A quadcopter's left arms end under their motors, and those ends hit concrete; this piece takes the knock and holds the three motor leads with a cable tie. The arm is 6 mm thick and 8.6 wide, with eased edges. Its end has these corners, as distance outward from the motor's axis, distance toward the nose, and radius: (-15, 4.3, 22), (-6.2, 10.7, 3.4), (0.2, 7.3, 6), (7.2, 11.3, 3.6), (13.9, 4, 9), (13.9, -6.5, 9), (6.4, -10.7, 3.4), (-7, -4.3, 45). The motor stands on top on four diagonal feet up to 6 wide. Three M3 screws come from below, 8 to 9.5 mm out on the diagonals; the inner one on the tail side is absent. A 6.8 mm hole through the arm clears the motor's shaft. It must stay on without the screws. We need 400 a year.

This is a shoe, pushed up onto the arm from below and printed in nylon sole down. Walls of 2 mm follow the arm with 0.15 of play a side, over a 1 mm floor that flexes as they spread. Ahead of the arm's tip the nose is solid for about 8 mm, so a knock goes straight into the arm's end.

Lips reach 0.6 over the arm, but only along the shank. Round the pad the closed nose keeps the walls from spreading, so there the rim stands beside the arm. A hood laps the tip by 0.3. Ramps of 0.6 let the lips ride over the arm's edge. Pushing it on takes an estimated 70 N, to be tested.

The rim rises 1.1 over the motor's seat and is cut back for feet 6 wide; a full round motor base would need it trimmed. For the inner foot on the tail side, lip and wall stop 0.2 below the seat. This gap starts 10 inward of the motor's axis, as a 6 mm foot 9.5 out reaches 9.7 inward; a gap from 9 would leave 0.7 of the foot over a wall that stands 0.2 above the seat. Two tabs on each side, 3 mm apart, keep the cable tie in place. The floor has 3.4 wide slots for the screws.

The model, in CadQuery:

```python
"""Left guard. The origin is on the motor's axis at the arm's underside, x pointing outward and z up.

It is drawn with y toward the nose and mirrored at the end, so that in the finished piece y points to the tail.
"""

import cadquery as cq

ARM_T = 6
PRINT_PLAY = 0.3  # a printed piece on its seat
M3_PRINTED = 3.4
SHANK_W = 8.6
PAD_FRONT = [(-15, SHANK_W / 2, 22), (-6.2, 10.7, 3.4), (0.2, 7.3, 6), (7.2, 11.3, 3.6)]
PAD_TIP = [(13.5, 4.4, 30), (21, 0, 1.6), (14.5, -6.2, 25)]  # the guard's nose stands one wall outside these corners
PAD_REAR = [(6.4, -10.7, 3.4), (-7, -SHANK_W / 2, 45)]
ARM_END, ARM_END_R = 13.9, 9  # the arm ends behind the guard's solid nose, which bears on its whole tip
SHAFT_HOLE = 6.8
MOTOR_PATTERN, MOTOR_SLOT_ANGLES = (16, 19), (45, 135, -45)  # 16 to 19 mm M3 motor pattern
GUARD_WALL, GUARD_FLOOR, GUARD_LIP_T, GUARD_RAMP = 2, 1, 0.9, 0.6
GUARD_LIP, LIP_END = 0.6, -13  # round the pad the rim stands beside the arm, not over it
GUARD_LIP_ROOM = 0.2  # between the arm and the lip, so that it snaps home
GUARD_END, GUARD_EDGE, GUARD_FOOT = -27.5, 0.5, 0.8
MOTOR_FOOT_W = 6  # the lip is cut back round the motor's four feet, which stand on the arm itself
HOOD_LAP = 0.3  # the hood on the guard's nose catches this far over the arm's tip
LIP_GAP, LIP_GAP_DROP = (-10, -2), 0.2  # lip and wall stop below the motor's fourth foot
TIE_TAB_W, TIE_TAB_PITCH, TIE_TAB_SPAN, TIE_TAB_R = 2.7, 5.7, 18, 0.9


def rounded(corners):
    """A closed wire through corners (x, y, radius)."""
    points = [cq.Vector(x, y, 0) for x, y, _ in corners]
    face = cq.Face.makeFromWires(cq.Wire.makePolygon(points, close=True))
    for point, (_, _, radius) in zip(points, corners):
        if radius:
            corner = min(face.Vertices(), key=lambda v: (v.Center() - point).Length)
            face = face.fillet2D(radius, [corner])
    return face.outerWire()


def span(xs, ys, z, height):
    """A block between two x and two y, standing on z."""
    return (
        cq.Workplane("XY", origin=(xs[0], ys[0], z))
        .box(xs[1] - xs[0], ys[1] - ys[0], height, centered=False)
    )


def motor_holes(slot_w, z, height):
    """Shaft clearance and the three screw slots of a motor seat."""
    near, far = (size / 2 for size in MOTOR_PATTERN)
    plane = cq.Workplane("XY", origin=(0, 0, z))
    holes = plane.circle(SHAFT_HOLE / 2).extrude(height)
    slot = plane.center((near + far) / 2, 0).slot2D(far - near + slot_w, slot_w).extrude(height)
    for angle in MOTOR_SLOT_ANGLES:
        holes = holes.union(slot.rotate((0, 0, 0), (0, 0, 1), angle))
    return holes


def blunt_tip(end):
    """The corners at which the pad's two flanks are cut off at u = end, and rounded."""
    flanks = ((PAD_FRONT[-1], PAD_TIP[0]), (PAD_REAR[0], PAD_TIP[-1]))
    return [(end, a[1] + (b[1] - a[1]) * (end - a[0]) / (b[0] - a[0]), ARM_END_R) for a, b in flanks]


def pad(grown, z, height, tip=PAD_TIP):
    """The arm's end as far as its guard reaches, grown on every side, as a block standing on z."""
    outline = rounded(
        [(2 * GUARD_END, SHANK_W / 2, 0), *PAD_FRONT, *tip, *PAD_REAR, (2 * GUARD_END, -SHANK_W / 2, 0)]
    )
    return (
        cq.Workplane("XY")
        .add(outline.offset2D(grown)[0])
        .toPending()
        .extrude(height)
        .translate((0, 0, z))
        .intersect(span((GUARD_END, -GUARD_END), (-TIE_TAB_SPAN, TIE_TAB_SPAN), z - 1, height + 2))
    )


play, room = PRINT_PLAY / 2, ARM_T + GUARD_LIP_ROOM
height = GUARD_FLOOR + room + GUARD_LIP_T

part = (
    pad(play + GUARD_WALL, -GUARD_FLOOR, height)
    .edges(">Z and (not <X)").fillet(GUARD_EDGE)
    .edges("<Z and (not <X)").fillet(GUARD_FOOT)
)

for k in (0, 1):  # a cable tie lies between the tabs
    start = GUARD_END + k * TIE_TAB_PITCH
    tab = (
        span((start, start + TIE_TAB_W), (-TIE_TAB_SPAN / 2, TIE_TAB_SPAN / 2), -GUARD_FLOOR, height)
        .edges("|Z").fillet(TIE_TAB_R)
        .edges(">Z").fillet(GUARD_EDGE)
        .edges("<Z").fillet(GUARD_FOOT)
    )
    part = part.union(tab)

part = part.cut(pad(play, 0, room, blunt_tip(ARM_END)))

# the mouth: between the hood and the lips it is as wide as the pocket
mouth = (
    pad(play, room, GUARD_LIP_T, blunt_tip(ARM_END - HOOD_LAP - play))
    .cut(span((GUARD_END, LIP_END), (0, TIE_TAB_SPAN), room, GUARD_LIP_T))
    .cut(span((GUARD_END, LIP_GAP[0]), (-TIE_TAB_SPAN, 0), room, GUARD_LIP_T))
    .union(pad(-GUARD_LIP, room, GUARD_LIP_T, blunt_tip(ARM_END)))
)
part = (
    part.cut(mouth)
    .edges(">Z")
    .filter(lambda e: e.distance(mouth.val()) < 1e-3)
    .filter(lambda e: all(abs(e.Center().x - end) > 1e-3 for end in (GUARD_END, LIP_END, LIP_GAP[0])))
    .chamfer(GUARD_RAMP)  # the shank's eased edge runs down this ramp and spreads the walls
)

for angle in MOTOR_SLOT_ANGLES[:2]:
    part = part.cut(
        cq.Workplane("XY", origin=(0, 0, room))
        .slot2D(MOTOR_PATTERN[1] + MOTOR_FOOT_W, MOTOR_FOOT_W, angle)
        .extrude(GUARD_LIP_T)
    )

part = part.cut(span(LIP_GAP, (-TIE_TAB_SPAN, 0), ARM_T - LIP_GAP_DROP, height))
part = part.cut(motor_holes(M3_PRINTED, -GUARD_FLOOR, GUARD_FLOOR))

result = part.mirror("XZ")
```
